The robot's battery needs a box that places it and holds it sideways. The pack measures 180 x 310 x 148 mm (x, y, z), weighs 13.7 kg and stands on a 4 mm rubber mat. One person lowers it in from above by its handles.

Take the middle of the floor plate's top as datum. The plate has M4 threads at (±65, ±120). The bay's walls stand at x = ±109.5. Ribs 25 mm high cross the plate, their near faces at y = ±168, and equipment trays begin behind them at y = ±176. Cables must pass between box and walls, out of the way of the descending pack. A hold-down bar crosses the pack; its feet rest at z = 156 and take M4 screws at x = ±101, y = ±14, from above.

In a van the pack may push with 134 N in any direction. The bay is dry. We build 100 a year.

One blank of 2 mm 5052, laser cut and folded, makes the whole box without a weld. Inside it is 181 x 311 mm, half a millimetre of play on each side of the pack.

The two long sides rise to z = 156, where the bar's feet must rest. There they turn outward in flanges that end at x = ±107.5, 2 mm from the walls. The flanges do three jobs: they carry the bar, they guide the pack in, and they roof the 17 mm cable ways on either side. Holes of 5.4 mm at the bar's four screws take clinch nuts, because 2 mm is too thin for a good M4 thread.

The short ends need only 30 mm lips. The tall sides are weakest: 134 N at the pack's top, 134 × 150 over a 307 x 2 section, gives 98 MPa, which 5052-H32 bears.

Four 4.5 mm holes in the base meet the floor plate's threads.

The part in FreeCAD (millimetres):

```python
"""Battery box. Its flanges lead the battery in, and roof the cable ways between it and the bay's walls."""

import FreeCAD as App
import Part
from FreeCAD import Vector

ALU_T, ALU_R = 2, 2  # thickness and inside bend radius: aluminium of shell, trays and battery box
CLEAR = {3: 3.4, 4: 4.5, 5: 5.5, 6: 6.6, 8: 9}  # ISO 273 clearance holes
CLINCH_HOLE = {3: 4.2, 4: 5.4}
BATTERY = (180, 310, 148)
BATTERY_PLAY = 0.5
BOX_H = 156
BOX_LIP = 30
BOX_FLANGE = 15
BOX_W, BOX_L = (size + 2 * (BATTERY_PLAY + ALU_T) for size in BATTERY[:2])
BOX_SCREWS = [(x, y) for x in (-65, 65) for y in (-120, 120)]
BAR_SCREWS = [(s * (BOX_W / 2 + 8.5), y) for s in (-1, 1) for y in (-14, 14)]
OUTER = ALU_R + ALU_T


def round_bends(shape, corners, radius):
    """Rounds the edges along Y that pass through the (x, z) corners and their mirror images."""
    places = [Vector(s * x, 0, z) for x, z in corners for s in (-1, 1)]
    edges = [e for e in shape.Edges if any(e.CenterOfMass.distanceToPoint(p) < 1e-3 for p in places)]
    return shape.makeFillet(radius, edges)


def channel(half, length, outside, inside):
    """A bent sheet along Y, symmetric about X = 0, from the right half of its (x, z) outline."""
    outline = half + [(-x, z) for x, z in reversed(half)]
    points = [Vector(x, -length / 2, z) for x, z in outline]
    profile = Part.Face(Part.makePolygon(points + points[:1]))
    sheet = profile.extrude(Vector(0, length, 0))
    sheet = round_bends(sheet, outside, OUTER)
    return round_bends(sheet, inside, ALU_R)


x, y = BOX_W / 2, BOX_L / 2

# Floor with the long walls and their flanges
sides = channel(
    [
        (x, 0),
        (x, BOX_H - ALU_T),
        (x + BOX_FLANGE, BOX_H - ALU_T),
        (x + BOX_FLANGE, BOX_H),
        (x - ALU_T, BOX_H),
        (x - ALU_T, ALU_T),
    ],
    BOX_L - 2 * OUTER,
    outside=[(x, 0), (x - ALU_T, BOX_H)],
    inside=[(x - ALU_T, ALU_T), (x, BOX_H - ALU_T)],
)

# Floor with the low lips at the ends
lips = channel(
    [(y, 0), (y, BOX_LIP), (y - ALU_T, BOX_LIP), (y - ALU_T, ALU_T)],
    BOX_W - 2 * OUTER,
    outside=[(y, 0)],
    inside=[(y - ALU_T, ALU_T)],
).rotated(Vector(0, 0, 0), Vector(0, 0, 1), 90)

box = sides.fuse(lips).removeSplitter()

holes = [Part.makeCylinder(CLEAR[4] / 2, ALU_T, Vector(px, py, 0)) for px, py in BOX_SCREWS]
holes += [
    Part.makeCylinder(CLINCH_HOLE[4] / 2, 2 * ALU_T, Vector(px, py, BOX_H - 2 * ALU_T))
    for px, py in BAR_SCREWS
]
box = box.cut(holes)

result = box
Part.show(result)
```
